The electronics on top of a camera drone need a light cover that keeps off dust and sun up to 40 °C and lets satellite signals through; it sits on a flat ring from radius 90 to 110 mm, with M3 threads at radius 105.5, four of them 90° apart. Measured from the ring's top face and centre, it must clear heat-sink corners at radius 81 and 31.3 mm up, a board with corners at radius 41 and 54.4 up, an aerial on the axis that ends 59 up, and screw heads 1.7 high that reach out to radius 98.2. Leg clamps begin at radius 115, and 500 covers a year are wanted.

A cover like this could be injection-moulded, but 500 a year hardly pays for a tool of that size. Vacuum-forming needs one simple mould, and PETG sheet forms easily, is tough and passes radio.

The heat sinks set the shape, not the aerial. A spherical cap 72 mm high and 201 mm across has a radius of 106.6 mm and clears their corners by just over 1 mm. The board's corners and the aerial then have more than 7 mm. The wall leans about 19.5° where it meets the brim, so the part lifts off its mould, and it passes outside the screw heads.

The skin is 1 mm, blended into the brim with a 2 mm radius. The flat brim runs out to radius 114, just inside the leg clamps. It covers the ring's outer half and stiffens the open edge. Four 3.2 mm holes for the screws are drilled after trimming.

CAD program (build123d, mm):

```python
"""Dome."""

import math
from build123d import *

M3_CLEAR = 3.2
ARMS = 8
ARM_STEP = 360 / ARMS
DOME_R, DOME_H, BRIM_R, DOME_T, DOME_BLEND, DOME_SCREW_R = 100.5, 72, 114, 1, 2, 105.5


def polar(r, angle):
    return r * math.cos(math.radians(angle)), r * math.sin(math.radians(angle))


ARM_ANGLES = [k * ARM_STEP for k in range(ARMS)]
DOME_SCREWS = [polar(DOME_SCREW_R, a + ARM_STEP / 2) for a in ARM_ANGLES[::2]]


def dome_body(inset, brim_r, floor):
    """The solid under the dome's skin, or under a face that lies inset below it."""
    crown = (DOME_R**2 + (DOME_H - DOME_T) ** 2) / (2 * (DOME_H - DOME_T))
    brim_z = DOME_T - inset
    foot = math.sqrt((crown - inset) ** 2 - (brim_z + crown - DOME_H) ** 2)
    with BuildPart() as body:
        with BuildSketch(Plane.XZ) as half:
            with BuildLine():
                RadiusArc((0, DOME_H - inset), (foot, brim_z), crown - inset)
                Polyline((foot, brim_z), (brim_r, brim_z), (brim_r, floor), (0, floor), (0, DOME_H - inset))
            make_face()
            fillet(half.vertices().sort_by_distance((foot, brim_z))[0], DOME_BLEND + inset)
        revolve(axis=Axis.Z)
    return body.part


skin, room = dome_body(0, BRIM_R, -1), dome_body(DOME_T, BRIM_R + 1, -2)
with BuildPart() as dome:
    add(skin)
    add(room, mode=Mode.SUBTRACT)
    with Locations(*DOME_SCREWS):
        Hole(M3_CLEAR / 2)

result = dome.part
```
